A figure's torso slides up and down over a fixed column that stands on a lid, and this piece is the column's rear wall with one side wall; a matching L-shaped piece closes the other two sides to 264 x 152 mm outside and 220 mm high. A frame of 252 x 136 mm moves inside the column and a shell with 162 mm clear depth outside it. With the torso raised, the shell's hem is 215 mm above the lid, and a fitter must then reach a set screw 48 mm to one side of the middle, 145 to 185 mm up, and a lead screw on the column's axis; the way in is shut by a separate plate. The column is splashed but carries no load, and 400 pieces are needed a year.

There are only 5 to 7 mm between the moving frame and the wall, and about as much outside it, so the wall has to be thin and flat. I use 1 mm 304.

A closed column can't be folded in one piece on a press brake without trapping itself, so this half has one bend. Its side wall stops 1 mm short of the front, where the other half's sheet laps its edge and the corner is welded.

The opening is 140 x 150 mm with 10 mm corners, from 45 to 195 mm above the lid. That takes in the set screw and the lead screw, and leaves 20 mm below the raised hem for the cover plate's lap. Edges left sharp from the laser can cut the fitter's hand and forearm on the way in, so the opening has a 0.3 mm edge break all round, on both faces.

Four holes of 5.4 mm beside it take M4 clinch nuts, since 1 mm sheet can't hold a thread.

CAD program (CadQuery, mm):

```python
"""Pedestal back. Its opening is the way to the set screw and the lead screw.
The origin is on the column's axis at the lid's top; z is up and the rear wall faces +Y."""

import cadquery as cq

SKIN = 1.0
EDGE_BREAK = 0.3  # round the opening, where a hand and forearm go in
CLINCH_HOLE = {3: 4.2, 4: 5.4, 5: 6.4}


def square(u, v=None):
    """The corners of a pattern that reaches u and v to each side."""
    return [(a * u, b * (v or u)) for a, b in ((1, 1), (-1, 1), (-1, -1), (1, -1))]


PEDESTAL = (264, 152, 220)
LIFT_HATCH, LIFT_HATCH_Z, LIFT_HATCH_SCREWS = (140, 150), 120, square(78, 65)  # with the torso up, the way to depth screw and lead screw

x, y = PEDESTAL[0] / 2, PEDESTAL[1] / 2
bend = 2 * SKIN  # outside radius

# Back of the column that the torso telescopes over, with one of its sides
back = (
    cq.Workplane("XY")
    .moveTo(x, y)
    .lineTo(-x + bend, y)
    .tangentArcPoint((-x, y - bend), relative=False)
    .lineTo(-x, -y + SKIN)
    .lineTo(-x + SKIN, -y + SKIN)
    .lineTo(-x + SKIN, y - bend)
    .tangentArcPoint((-x + bend, y - SKIN), relative=False)
    .lineTo(x, y - SKIN)
    .close()
    .extrude(PEDESTAL[2])
)

hatch_plane = cq.Workplane("XZ", origin=(0, y, LIFT_HATCH_Z))
opening = cq.Sketch().rect(*LIFT_HATCH).vertices().fillet(10)
back = back.cut(hatch_plane.placeSketch(opening).extrude(SKIN))

rim = cq.selectors.BoxSelector(
    (-LIFT_HATCH[0] / 2 - SKIN, y - 2 * SKIN, LIFT_HATCH_Z - LIFT_HATCH[1] / 2 - SKIN),
    (LIFT_HATCH[0] / 2 + SKIN, y + SKIN, LIFT_HATCH_Z + LIFT_HATCH[1] / 2 + SKIN),
)
back = back.edges(rim).edges("not |Y").chamfer(EDGE_BREAK)  # on both faces, but not the short edges through the sheet

back = back.cut(hatch_plane.pushPoints(LIFT_HATCH_SCREWS).circle(CLINCH_HOLE[4] / 2).extrude(SKIN))

result = back
```
